- Carries the idler of a toothed-belt drive and sets the belt's tension. Two per machine, 400 a year.
- Datum: the idler's axis in its working position, and the face of the drive's base plate. Outward is away from the motor.
- The base plate has a pocket 6 mm deep and 24.2 mm wide, from 62 mm inward to 23 mm outward, with corners of 4.5 mm radius. Its floor has M4 threads 27 and 45 mm inward.
- The idler's steel axle has a seat of 8.03 mm diameter, 5.8 mm long, and must stand square to the plate.
- The idler's flanges are 25 mm in diameter and start 1 mm above the face.
- An end block stands 25 mm outward, with a 4.5 mm hole 7 mm above the face, reached from outside.
- The axis must move 8 mm inward to lay the belt on, and 2 mm outward.
- Pull on the axle: 70 N at rest, 300 N when the drive stalls.

The idler has to slide, stay square and then hold 300 N. A flat bar milled from 6061-T6, 75 x 24 x 6 mm, fills the pocket's depth and is guided by its sides with 0.1 mm of play each.

Two slots 14.5 mm long give the 10 mm of travel over the M4 screws. At 2 kN a screw, friction holds 2 x 2,000 x 0.15 = 600 N, twice the stall load.

A lug at the outer end has an M4 thread 7 mm above the face. A screw through the end block pulls it outward, so tension is set finely before the clamping screws are tightened. The lug is 6 mm thick and starts 15 mm from the axis, which leaves 2.5 mm to the idler's flange.

The axle is pressed into an 8 mm H7 bore through the full 6 mm, with a small lead-in. The corners are rounded to 5 mm to clear those of the pocket.

The model, in build123d:

```python
"""Tensioner. Pushed inward, it lets the belt over the idler's flange; a jack screw in its lug draws it out to 35 N a strand."""

from build123d import *

TENSIONER_X, TENSIONER_W, TENSIONER_T = (-54, 21), 24, 6  # measured from the idler's axle
TENSIONER_SLOTS, TENSION_TRAVEL, LUG, JACK_Z = (-45, -27), (-8, 2), (6, 14, 12), 7
PITCH = {3: 0.5, 4: 0.7, 5: 0.8, 6: 1, 8: 1.25}
CLEAR = {3: 3.4, 4: 4.5, 5: 5.5, 6: 6.6, 8: 9}
X = Vector(1, 0, 0)
Z = Vector(0, 0, 1)
CUT = Mode.SUBTRACT
HANGING = (Align.CENTER, Align.CENTER, Align.MAX)


def seat(at, normal=Z, along=None):
    """The place at a point of a face, with z along the face's outward normal."""
    return Plane(origin=at, z_dir=normal, x_dir=along).location


def span(half, middle=0):
    return middle - half, middle + half


def slab(x, y, z, mode=Mode.ADD, r=0, about=Axis.Z):
    """A block between limits, with its edges along one axis rounded."""
    body = Solid.make_box(*(max(v) - min(v) for v in (x, y, z)), Plane((min(x), min(y), min(z))))
    add(body.fillet(r, body.edges().filter_by(about)) if r else body, mode=mode)


def drill(spots, normal, d, depth):
    with Locations(*[seat(p, normal) for p in spots]):
        Cylinder(d / 2, depth, align=HANGING, mode=CUT)


def tap(spots, normal, size, depth, through=False):
    """A tapped hole; a blind one has its core drilled two pitches further."""
    drill(spots, normal, size, depth)
    if not through:
        drill(spots, normal, size - PITCH[size], depth + 2 * PITCH[size])


def bore(spots, normal, d, depth, lead=0.5):
    """A seat with a lead-in."""
    drill(spots, normal, d, depth)
    with Locations(*[seat(p, normal) for p in spots]):
        Cone(d / 2 - 0.5, d / 2 + lead, lead + 0.5, align=HANGING, mode=CUT)


def oblong(length, width, at=(0, 0), angle=0):
    with BuildSketch() as sketch:
        with Locations(at):
            SlotOverall(length, width, rotation=angle)
    return sketch.sketch


def along_z(sketch, z, mode=Mode.ADD):
    extrude(Plane.XY.offset(z[0]) * sketch, z[1] - z[0], dir=Z, mode=mode)


(inward, outward), end = TENSION_TRAVEL, TENSIONER_X[1]
with BuildPart() as part:
    slab(TENSIONER_X, span(TENSIONER_W / 2), (-TENSIONER_T, 0), r=5)
    slab((end - LUG[0], end), span(LUG[1] / 2), (0, LUG[2]))
    for x in TENSIONER_SLOTS:
        along_z(oblong(CLEAR[4] + outward - inward, CLEAR[4], (x - (inward + outward) / 2, 0)), (-TENSIONER_T, 0), CUT)
    bore([(0, 0, 0)], Z, 8, TENSIONER_T, 0.3)  # H7
    tap([(end, 0, JACK_Z)], X, 4, LUG[0], True)

result = part.part
```
